This model helicopter needs at least 400 ml of methanol glow fuel on board, in a tank between two side plates 68 mm apart. The tank hangs in four rubber mounts, two in each plate, that accept round bosses 14 mm in diameter. Take the lower mount as datum: the upper one is 16 mm aft and 38 mm up. The floor is 20 mm below the datum and the structure above begins 73 mm up. Ahead, a gear's rim turns 31 mm forward, between 8 mm below and 4 mm above the datum. A bought stopper with the fuel tubes fits a neck of 19.6 mm bore, facing forward, 21 mm above the datum. Light exhaust pressure feeds the fuel, and the machine pulls three times its weight. 500 tanks are made yearly.

Methanol, an odd-shaped space and a hollow body in one piece point to blow-moulded HDPE, with a wall of 1.2 mm.

The body is 64 mm wide, which leaves 2 mm to each plate for the mounts' rubber flanges. In side view it is a six-cornered shape, 109 mm long and 90 mm high, that fills the space below the structure. The inside profile is about 81 cm², times 6.2 cm of width: close to 500 ml. Its front face stops 28 mm ahead of the datum, 3 mm short of the gear, and the neck comes out above the gear's rim.

Two bosses on each flank, tapering from 14 mm, sit in the rubber mounts. Full fuel at three times its weight is about 13 N, shared by four bosses, so no straps are needed. Corners are rounded 12 mm in side view and 6 mm along the flanks, so the wall does not thin too far as it is blown. The mould parts through the neck.

The model, in CadQuery:

```python
"""Tank. 500 cc, with one boss for each of the four rubber mounts.

X runs aft, Y up and Z across, from the middle of the width. The origin lies 70 mm ahead of the lower mounts and 102 mm below them.
"""

import cadquery as cq

DRAFT = 1.0
TANK_MOUNTS = [(86, 140), (70, 102)]
TANK = [(42, 84), (137, 86), (151, 158), (137, 172), (61, 174), (42, 149)]
TANK_HALF, TANK_WALL, TANK_NECK_Z, TANK_NECK_D, TANK_MOUTH = 32, 1.2, 123, 22, 32


def outline(corners, radius, wall=0.0):
    """A closed wire through corners (u, v), rounded and then drawn in by wall."""
    wire = cq.Wire.makePolygon([cq.Vector(u, v, 0) for u, v in corners], close=True)
    wire = wire.fillet2D(radius, wire.Vertices())
    return wire.offset2D(-wall)[0] if wall else wire


def tank_body(wall=0.0, past=0.0):
    """The tank's outside, or with wall its room; past carries the neck on."""
    body = (
        cq.Workplane("XY")
        .add(outline(TANK, 12, wall))
        .toPending()
        .extrude(TANK_HALF - wall, taper=DRAFT)
        .faces(">Z")
        .edges()
        .fillet(6 - wall)
    )
    for x, y in TANK_MOUNTS:
        boss = (
            cq.Workplane("XZ", origin=(x, y, 0))
            .polyline([
                (0, TANK_HALF - 3),
                (14.6 / 2 - wall, TANK_HALF - 3),
                (14 / 2 - wall, TANK_HALF + 3 - 0.6 * wall),
                ((11.6 - wall) / 2, TANK_HALF + 4.2 - wall),
                (0, TANK_HALF + 4.2 - wall),
            ])
            .close()
            .revolve(360, (0, 0, 0), (0, 1, 0))
        )
        body = body.union(boss)
    body = body.mirror("XY", union=True)

    mouth = TANK_MOUTH - past
    neck = (
        cq.Workplane("YZ", origin=(mouth, TANK_NECK_Z, 0))
        .circle(TANK_NECK_D / 2 - wall)
        .extrude(TANK[0][0] + 6 - mouth)
    )
    return body.union(neck)


tank = tank_body().cut(tank_body(TANK_WALL, 1))

result = tank
```
